- Couples a robot thumb's middle segment to a fixed anchor behind the palm.
- Datum: anchor pin (0, 0), moving pin (43.5, 0), both M2 screws, mm.
- In the link's layer stands the foot of the thumb's bracket. At full curl its corner reaches (11.6, -0.7), and the foot fills the +Y side from there.
- The knuckle screw's head, 5.5 mm across, lies only 0.1 mm above the layer. Its centre moves from (23.2, 12.3) with the thumb straight to (25.8, 5) at full curl.
- Straight thumb: the link must stop against 7 mm washers centred at (40.1, -6.1).
- Load along the pin line: 10 N.
- 800 a year, one for each hand; dry, indoors.

A straight strip 5 mm wide would run 3 mm into the bracket's foot, so the link goes round it on the -Y side. Its centre line is an arc through (17, -10), which clears the foot's corner by about 5 mm and stays well away from the knuckle screw.

Near the moving pin the curve reverses and passes over the washers. With the thumb straight, the centre line lies 6 mm from their centre: half the link's width plus the washers' radius. The link's edge is therefore the stop.

The bow turns 10 N into bending. About 10 x 10 = 100 N mm on a section of 0.91 x 5² / 6 = 3.8 mm³ gives 26 MPa, easy for stainless 304. It is laser cut from 0.91 mm sheet and tumbled, so the curve costs no more than a straight edge.

CAD program (CadQuery, mm):

```python
"""Curved link."""

import cadquery as cq

SHEET = 0.91
M2_HOLE = 2.2

THUMB_LINK_W = 5
THUMB_DRIVE = 43.5
BOW = [(0, 0), (17, -10), (34, -3.2)]  # the curved link's way round the thumb's pivot


def slot_arc(arc):
    outline = cq.Wire.assembleEdges([arc]).offset2D(THUMB_LINK_W / 2)
    return cq.Workplane("XY").add(outline).toPending().extrude(SHEET)


bow = cq.Edge.makeThreePointArc(*[cq.Vector(*p) for p in BOW])
neck = cq.Edge.makeTangentArc(bow.endPoint(), bow.tangentAt(1), cq.Vector(THUMB_DRIVE, 0))

holes = (
    cq.Workplane("XY")
    .pushPoints([(0, 0), (THUMB_DRIVE, 0)])
    .circle(M2_HOLE / 2)
    .extrude(SHEET)
)

link = slot_arc(bow).union(slot_arc(neck)).cut(holes)

result = link
```
